- Closes the outside of a toy puppy's right leg, front or rear, once wheel and pawl are in place. It is the side that the child sees.
- All positions are in mm from the pivot axis at the seam plane; depths run outward from the seam.
- Inner half, of ABS: the seam outline is a 22 wide thigh rising 13 above the pivot, a 21 wide shin and a 28 wide paw with its sole 42.5 down. It has 2.05 holes, 2.8 deep, at 4 behind, 8 up, and at 24 down. Under the sole, a fairing round the wheel reaches 46.9 down on both halves, 16 long and 8 to each side of the seam.
- Past the seam stand the head of the screw that holds the leg, 3.8 across and 1.2 deep on the pivot axis, and the pawl's 1.6 stop peg, 3.3 deep, 1.6 behind and 34 down.
- Wheel: 13 across, tyre 3 wide, with ratchets to 3.3 deep. Its 2 mm axle reaches 5.0 deep, 1 forward and 41.5 down.
- Pawl: its 1.5 pin reaches 5.3 deep, 5.6 behind and 35.9 down; the pawl itself to 3.25.
- The wheel carries up to 25 N, shared with the inner half. Falls of 0.8 m.
- The shop assembles with screws or cement; 200,000 a year.

No screw head should show on this face, so the half is cemented on. That calls for ABS, which also stands up to falls.

Two 1.96 mm pegs reach 2.4 mm past the seam into the inner half's holes and line up the outlines while the cement sets. The shell follows the thigh, shin and paw as one hollow moulding with walls of mostly 2.2 mm.

Inside, one boss supports the wheel's axle and another the pawl's pin. The axle hole starts 3.5 mm from the seam, 0.2 mm clear of the ratchet, and is 1.7 mm deep. The axle reaches 1.5 mm into it, but the hole's lead-in takes 0.3 mm of that and the axle's own chamfer about 0.35 mm. That leaves 0.85 mm of hold, and half of 25 N gives 12.5 / (2 x 0.85) = 7.4 MPa, far below the 40 MPa or so at which ABS yields. The pawl's pin enters a 1.7 mm hole, so it is not left cantilevered.

Half of the tyre's slot is cut through the sole, with 0.4 mm beside the tyre. Every feature lies along the tool's opening direction.

CAD program (build123d, mm):

```python
"""Right leg outer."""

import functools
import math
from build123d import *

THIN = 1.2
DRAFT = 1.0
RIB_DRAFT = 0.6
BOSS = 4.2
PILOT = 1.6
SLIP = 0.05
THIGH = [(-18, 0, 0, 0, 0, 2.2, 2), (-12, 8.5, -4.8, 5.6, 0, 2.2, 2.2), (-2, 11, -5.5, 6.5, 0, 2.2, 3.2), (8, 8.2, -4.4, 4.4, 0, 2.2, 3.8), (13, 0, 0, 0, 0, 2.2, 4)]
SHIN = [(-39, 0, 0, 0, 0, 2.1, 0), (-33, 9.4, -7.5, 6.8, 0, 2.1, -0.4), (-25, 10.6, -8.5, 7.5, 0, 2.1, 0), (-16, 8, -6, 5.5, 0, 2.1, 0.8), (-11, 0, 0, 0, 0, 2.1, 1.5)]
PAW = [(-49, 0, 0, 0, 0, 2.2, -3), (-43, 11.6, -10.5, 9, 0, 2.2, -3.2), (-37, 14, -12.5, 10.2, 0, 2.2, -3), (-29, 10.8, -10, 8.2, 0, 2.2, -1.5), (-24, 0, 0, 0, 0, 2.2, 0)]
LEG_WALL = 2.2
SOLE, FAIRING = -42.5, (8, 5.6)
WHEEL_AT = (-1, -41.5)
WHEEL_D = 13
TYRE_W = 3
WHEEL_SEAT = 1.7  # depth of the holes for a wheel's axle, with room for the length tolerance of an ISO 2338 pin
RATCHET_W = 1.8
PAWL_AT = (6.6, 5.6)
LEG_PEGS = [(4, 8), (0, -24)]
PAWL_STOP = (2.6, 7.5)
AXLE = 2


def polar(start, length, angle):
    return start[0] + length * math.cos(math.radians(angle)), start[1] + length * math.sin(math.radians(angle))


def heading(a, b):
    return math.degrees(math.atan2(b[1] - a[1], b[0] - a[0]))


def cut(*shapes):
    add(list(shapes), mode=Mode.SUBTRACT)


def keep(shape):
    add(shape, mode=Mode.INTERSECT)


def peg(a, b, d, draft=0.0):
    """A round peg or hole from a to b: d across at b, and wider toward a by its draft."""
    way = Vector(b) - Vector(a)
    plane = Plane(a, z_dir=way)
    if not draft:
        return Solid.make_cylinder(d / 2, way.length, plane)
    return Solid.make_cone(d / 2 + way.length * math.tan(math.radians(draft)), d / 2, way.length, plane)


def pilot(mouth, way, depth=6.0, d=None):
    """The hole that a screw goes into, with draft, or a plain one for a pin; either has a lead-in."""
    mouth, way = Vector(mouth), Vector(way)
    hole = peg(mouth, mouth + way * depth, d) if d else peg(mouth, mouth + way * depth, PILOT - 2 * depth * math.tan(math.radians(RIB_DRAFT)), RIB_DRAFT)
    return hole.fuse(peg(mouth - way * 0.05, mouth + way * 0.3, (d or PILOT) - 0.05, 35))


def rib(x, y, z, axis, draft=RIB_DRAFT):
    """A block with draft along the axis (0, 1, 2): its sizes hold at the second value of that pair and grow toward the first."""
    spans, ends = (x, y, z), []
    u, v = (k for k in range(3) if k != axis)
    for at, grow in zip(spans[axis], (abs(spans[axis][1] - spans[axis][0]) * math.tan(math.radians(draft)), 0)):
        us, vs = ((min(spans[k]) - grow, max(spans[k]) + grow) for k in (u, v))
        ends.append([tuple({axis: at, u: us[i], v: vs[j]}[k] for k in range(3)) for i, j in ((0, 0), (1, 0), (1, 1), (0, 1))])
    sides = [[ends[0][k - 1], ends[0][k], ends[1][k], ends[1][k - 1]] for k in range(4)]
    return Solid(Shell([Face(Wire.make_polygon(corners)) for corners in ends + sides])).fix()


def ahead(origin, normal, size=300):
    """All that lies on the side of a plane that its normal points to."""
    return Solid.extrude(Face.make_rect(size, size, Plane(origin, z_dir=normal)), Vector(normal).normalized() * size)


def smooth(knots, values):
    """The natural cubic spline through the values."""
    steps, bend = [b - a for a, b in zip(knots, knots[1:])], [0.0] * len(knots)
    for _ in range(40):
        for i in range(1, len(knots) - 1):
            kink = (values[i + 1] - values[i]) / steps[i] - (values[i] - values[i - 1]) / steps[i - 1]
            bend[i] = (6 * kink - steps[i - 1] * bend[i - 1] - steps[i] * bend[i + 1]) / (2 * (steps[i - 1] + steps[i]))

    def value(t):
        i = max(k for k in range(len(steps)) if k == 0 or knots[k] <= t)
        b = (t - knots[i]) / steps[i]
        return (1 - b) * values[i] + b * values[i + 1] + (((1 - b) ** 3 - 1 + b) * bend[i] + (b ** 3 - b) * bend[i + 1]) * steps[i] ** 2 / 6
    return value


def steady(knots, values):
    """A smooth curve through the values that never overshoots them."""
    rates = [(v - u) / (b - a) for a, b, u, v in zip(knots, knots[1:], values, values[1:])]
    slopes = [rates[0], *(2 * p * q / (p + q) if p * q > 0 else 0 for p, q in zip(rates, rates[1:])), rates[-1]]

    def value(t):
        i = max(k for k in range(len(rates)) if k == 0 or knots[k] <= t)
        h = knots[i + 1] - knots[i]
        b = (t - knots[i]) / h
        return (1 - b) ** 2 * ((1 + 2 * b) * values[i] + b * h * slopes[i]) + b * b * ((3 - 2 * b) * values[i + 1] + (b - 1) * h * slopes[i + 1])
    return value


def sections(rows, inset=0.0, count=23):
    """The rows of a body with round ends, filled in and drawn inward by the inset."""
    along, half, low, high, mid, full, shift = zip(*((*row, 0)[:7] for row in rows))
    centre, reach = (along[0] + along[-1]) / 2, (along[-1] - along[0]) / 2
    turns = [math.acos(max(-1, min(1, (centre - s) / reach))) for s in along]
    spine = steady(along[::len(rows) - 1], mid[::len(rows) - 1])
    half, low, high = smooth(turns, half), *(smooth(turns, [v - spine(s) for s, v in zip(along, side)]) for side in (low, high))
    mid, full, shift = steady(along, mid), steady(along, full), smooth(along, shift)
    for k in range(count):
        t = 0.03 + (math.pi - 0.06) * k / (count - 1)
        s, wall = centre - reach * math.cos(t), inset * math.sin(t)
        yield s + inset * math.cos(t), half(t) - wall, spine(s) + low(t) + wall, spine(s) + high(t) - wall, mid(s), full(s), shift(s)


def arranged(axes, *values):
    return Vector(*(values[axes.index(name)] for name in "xyz"))


def blob(rows, axes, inset=0.0):
    """A smooth solid lofted through the rows. axes names the directions along it, across it and from its low to its high side."""
    wires = []
    for s, half, low, high, mid, full, shift in sections(rows, inset):
        points = []
        for k in range(20):
            u, v = math.sin(k * math.pi / 10), math.cos(k * math.pi / 10)
            swell = (abs(u) ** full + abs(v) ** full) ** (-1 / full)
            points.append(arranged(axes, s, shift + half * u * swell, mid + (high - mid if v > 0 else mid - low) * v * swell))
        wires.append(Wire([Edge.make_spline(points, periodic=True, parameters=list(range(21)))]))
    return Solid.make_loft(wires)


def bar(a, b, ra, rb=None):
    """The flat outline round two circles."""
    rb = rb or ra
    way, lean = heading(a, b), math.degrees(math.acos((ra - rb) / math.dist(a, b)))
    a1, a2, b1, b2 = polar(a, ra, way + lean), polar(a, ra, way - lean), polar(b, rb, way + lean), polar(b, rb, way - lean)
    return Face(Wire([Edge.make_three_point_arc(a1, polar(a, -ra, way), a2), Edge.make_line(a2, b2), Edge.make_three_point_arc(b2, polar(b, rb, way), b1), Edge.make_line(b1, a1)]))


PAWL_PIN, PAWL_PEG = ((WHEEL_AT[0] + y, WHEEL_AT[1] + z) for y, z in (PAWL_AT, PAWL_STOP))
WHEEL_HALF = TYRE_W / 2 + RATCHET_W


@functools.cache
def leg_body(inset=0.0):
    with BuildPart() as paw:
        add(blob(PAW, "zyx", inset))
        keep(rib((0, 30), (-30, 30), (SOLE + inset + 0.5, 0), 0, DRAFT) + rib((0, -30), (-30, 30), (SOLE + inset + 0.5, 0), 0, DRAFT))
    with BuildPart() as fairing:
        with BuildSketch(Plane(origin=(0, *WHEEL_AT), x_dir=(1, 0, 0), z_dir=(0, -1, 0))):
            Ellipse(*(size - min(inset, THIN) for size in FAIRING))
            split(bisect_by=Plane.YZ)
        revolve(axis=Axis((0, *WHEEL_AT), (0, 0, 1)))
    with BuildPart() as part:
        add(blob(THIGH, "zyx", inset))
        add(blob(SHIN, "zyx", inset))
        add(paw.part)
        add(fairing.part)
    return part.part


def along_x(at, x0, x1, d, draft=0.0):
    return peg((x0, *at), (x1, *at), d, draft)


def wheel_room():
    outline = Plane.YZ.offset(-TYRE_W / 2 - 0.4) * bar(WHEEL_AT, polar(WHEEL_AT, 6, -90), WHEEL_D / 2 + 0.5)
    return Solid.extrude(outline, (TYRE_W + 0.8, 0, 0))


def make_left_leg_outer():
    with BuildPart() as room:
        add(leg_body(LEG_WALL))
        cut(along_x(WHEEL_AT, 14, WHEEL_HALF + 0.2, BOSS, DRAFT), along_x(PAWL_PIN, 14, WHEEL_HALF + 0.1, 3.6, DRAFT))
        cut(*[along_x(at, 14, -1, 2, RIB_DRAFT) for at in LEG_PEGS])
    with BuildPart() as part:
        add(leg_body())
        keep(ahead((0, 0, 0), (1, 0, 0)))
        cut(room.part)
        add([along_x(at, 1, -2.4, 1.96) for at in LEG_PEGS])
        cut(wheel_room())
        cut(pilot((WHEEL_HALF + 0.2, *WHEEL_AT), (1, 0, 0), WHEEL_SEAT, AXLE + SLIP), pilot((WHEEL_HALF + 0.1, *PAWL_PIN), (1, 0, 0), 2.2, 1.7))
    return part.part


with BuildPart() as part:
    add(make_left_leg_outer())
    mirror(about=Plane.YZ, mode=Mode.REPLACE)

result = part.part
```
